Wet fingers will work the panel of this pool chlorinator, so its keys need a skin that keeps splashes out and still lets each key click.

The skin lies in a recess of the head's cover, 145.3 x 100.3 mm with 8.15 mm corners and 0.3 mm deep. Datum is the centre of the cover's surface. Four switches stand under it at (-7, -24.5), (22, -24.5), (22, 0) and (22, 24.5). Their stems are 3.5 mm thick, end 0.3 mm above the surface, and travel 0.25 mm at 2.5 N. Round each, the cover has a 10 mm hole.

A clear pane, 25 x 31 mm, lies flush beneath the skin at (47.5, 17), over digits 14.2 mm high that must stay readable. Light pipes of 2.9 mm come up to the surface at (4, -24.5), (4, 29) and (-9, 29). Their collars, 4.2 mm wide, have nothing else to hold them down.

It sees sun, chlorine and sunscreen. Yearly need: 20,000.

One sheet of polyester film, 0.3 mm thick, fills the recess flush and seals all four switches. PET resists pool chemicals and keeps its spring over many presses. Sun turns ordinary PET yellow and brittle, and the keys would crack first, so the film must be a UV-stabilised outdoor grade. At 145 x 100 mm it has 0.15 mm of play all round, and it sticks down by an adhesive of its own.

The stems stand 0.3 mm proud, so flat film would rest on them and could hold the switches pressed. Each key is therefore formed up by 0.7 mm, 13.5 mm square with sloping sides. Its underside is then 0.4 mm above the surface, 0.1 mm clear of the stem. A finger sinks it only 0.35 mm for a full click, and can feel its edges.

The window, 17.5 x 23 mm, is cut right through, so no film dims the digits. The film overlaps the pane by about 4 mm all round and seals on it. The lamp holes are 3 mm: the pipes pass, and their collars stay under the film. A router cuts all openings and the outline after forming, so they sit true to the keys.

The model, in build123d:

```python
"""Overlay."""

from build123d import *

OVERLAY_L, OVERLAY_W, OVERLAY_R = 145, 100, 8
OVERLAY_T = 0.3
KEY_ROW, KEY_PITCH, KEY_SIZE, KEY_R, KEY_RISE = 22, 24.5, 13.5, 3.5, 0.7
KEYS = {"power": (-7, -KEY_PITCH), "reverse": (KEY_ROW, -KEY_PITCH), "output": (KEY_ROW, 0), "timer": (KEY_ROW, KEY_PITCH)}
LAMPS = [(4, -KEY_PITCH), (4, 29), (-9, 29)]  # power, low salt, operating status
LAMP_D = 3
WINDOW_AT, WINDOW = (47.5, 17), (17.5, 23)
WINDOW_R = 1


def level(z):
    return Plane.XY.offset(z)


def key_pads(z):
    """The four embossed keys, standing on that level."""
    with BuildPart() as part:
        with BuildSketch(level(z)), Locations(*KEYS.values()):
            RectangleRounded(KEY_SIZE, KEY_SIZE, KEY_R)
        extrude(amount=KEY_RISE, taper=45)
    return part.part


with BuildPart() as part:
    with BuildSketch():
        RectangleRounded(OVERLAY_L, OVERLAY_W, OVERLAY_R)
        with Locations(WINDOW_AT):
            RectangleRounded(*WINDOW, WINDOW_R, mode=Mode.SUBTRACT)
        with Locations(*LAMPS):
            Circle(LAMP_D / 2, mode=Mode.SUBTRACT)
    extrude(amount=-OVERLAY_T)
    add(key_pads(0))
    add(key_pads(-OVERLAY_T), mode=Mode.SUBTRACT)

result = part.part
```
